- Closes the electrics on the back of a ride-on cleaning machine against splashes and knocks; 300 a year.
- Datum: foot of the machine's flat rear face, on its centre line. The face leans 9° forward, and narrows from about 550 mm at the foot to 460 mm at 635 mm up. It is flat from 26 to 615 mm up and rounded beyond, and its middle 370 mm are open to the battery bay.
- Above the face a second tank stands out 13 mm past it. A foam strip, 380 mm long, 18 mm high and 12 mm thick, is glued along the inner edge of the cover's top and seals against that tank.
- Electrics stand from 298 to 570 mm up and, with their leads, up to 97 mm out. They need air.
- Two posts with M6 threads end 115 mm out, at 180 mm each side and 420 mm up.
- It carries two emergency stop buttons for 22 mm holes, facing up, 165 mm each side and 42 mm out, and a 22 mm charging socket, 120 mm left (seen from behind) and 290 mm up.
- It may reach 130 mm out, as a driver stands behind it.
- Removed by hand for service.

A large, shallow shell at 300 a year suits vacuum forming, which needs only a one-sided tool. I use ABS with a 3 mm wall. The shell has about 1.6 times the area of its opening, so the sheet starts at 5 mm. The sides draw in by about 5° so that the shell leaves the tool, and the outer edges have a 22 mm radius, so the sheet thins less at the corners.

The back stands 118 mm out, so its inside lies on the posts at 115 mm. Two 6.6 mm holes there take hand knobs. The top is a ledge that slopes against the leaning face and so comes out nearly level, with a 22.5 mm hole for each stop button.

Four vents of 140 × 8 mm end 268 mm up, below the lowest electrics, so water that enters them runs down and away. Along the sides the rim stays 0.5 mm off the machine's face. That is tight for formed sheet, and some covers will need trimming. At the foot the rim lies below the flat and lets the water out. At the top it lies above the flat and leaves a gap of about 10 mm under the upper tank, where splashes would get in. The foam strip closes this gap, all but the last 30 mm at each end, so the cover must not be fitted without it. Splashes still get in at those ends. The strip must therefore be about 470 mm long instead of 380 mm, and follow the top's rounded corners down to the flat.

CAD program (CadQuery, mm):

```python
"""Rear cover."""

import cadquery as cq

PANEL_HOLE = 22.5
COVER_WALL, COVER_EDGE, COVER_HALF, COVER_OUT, COVER_GAP = 3, 22, (246, 222), 118, 0.5
COVER_SIDE = [(2, -30), (14, 96, 40), (200, COVER_OUT, 400), (490, COVER_OUT, 200), (620, 78, 26), (640, -30)]  # (up, out, radius); it ends in a ledge
COVER_KNOB, COVER_PLUG, VENTS = (180, 420), (-120, 290), (4, 140, 8, 16, 240)  # vents, below the electrics: count, length, width, pitch, middle
COVER_STOP = (165, 42)
SIDES = (-1, 1)


def grown(core, amount):
    """A convex core with a layer all round, which rounds its edges."""
    shells = core.solids().shell(amount).val().Shells()
    return cq.Workplane(obj=cq.Solid.makeSolid(max(shells, key=lambda s: s.Area())))


def on_ledge(out):
    """A plane on the cover's top, looking up."""
    (v0, out0, _), (v1, out1) = COVER_SIDE[-2:]
    return cq.Plane((0, v0 + (out - out0) * (v1 - v0) / (out1 - out0), out), (1, 0, 0), (0, out0 - out1, v1 - v0))


def bores(plane, spots, d):
    """Cutters for holes of diameter d, 7 deep from the plane."""
    return cq.Workplane(plane).workplane(offset=2).pushPoints(spots).circle(d / 2).extrude(-9)


# The core: the side profile, less the edge radius all round
core = (
    cq.Workplane("YZ")
    .polyline([corner[:2] for corner in COVER_SIDE])
    .close()
    .offset2D(-COVER_EDGE, "intersection")
    .extrude(300, both=True)
)
for up, out, radius in COVER_SIDE[1:-1]:
    core = core.edges(cq.selectors.NearestToPointSelector((0, up, out))).fillet(radius - COVER_EDGE)

# Its flanks lean inwards
low, high = [
    [(-a, -20), (a, -20), (b, 680), (-b, 680)]
    for a, b in [[half - COVER_EDGE - draft for half in COVER_HALF] for draft in (0, 14)]
]
flanks = (
    cq.Workplane("XY", origin=(0, 0, -10))
    .polyline(low)
    .close()
    .workplane(offset=150)
    .polyline(high)
    .close()
    .loft(ruled=True)
)
core = core.intersect(flanks)

# The hollow cover, open at the back
cover = grown(core, COVER_EDGE).cut(grown(core, COVER_EDGE - COVER_WALL))
cover = cover.cut(
    cq.Workplane("XY", origin=(0, 0, COVER_GAP)).rect(1000, 1600).extrude(-60)
)

# Vents
count, length, width, pitch, middle = VENTS
cover = cover.cut(
    cq.Workplane("XY", origin=(0, middle, COVER_OUT - 7))
    .rarray(1, pitch, 1, count)
    .rect(length, width)
    .extrude(9)
    .edges("|Z")
    .fillet(3.5)
)

# Holes for the knobs, the socket and the stops
COVER_FACE = cq.Plane((0, 0, COVER_OUT), (1, 0, 0), (0, 0, 1))
cover = (
    cover.cut(bores(COVER_FACE, [(side * COVER_KNOB[0], COVER_KNOB[1]) for side in SIDES], 6.6))
    .cut(bores(COVER_FACE, [COVER_PLUG], PANEL_HOLE))
    .cut(bores(on_ledge(COVER_STOP[1]), [(side * COVER_STOP[0], 0) for side in SIDES], PANEL_HOLE))
)

result = cover
```
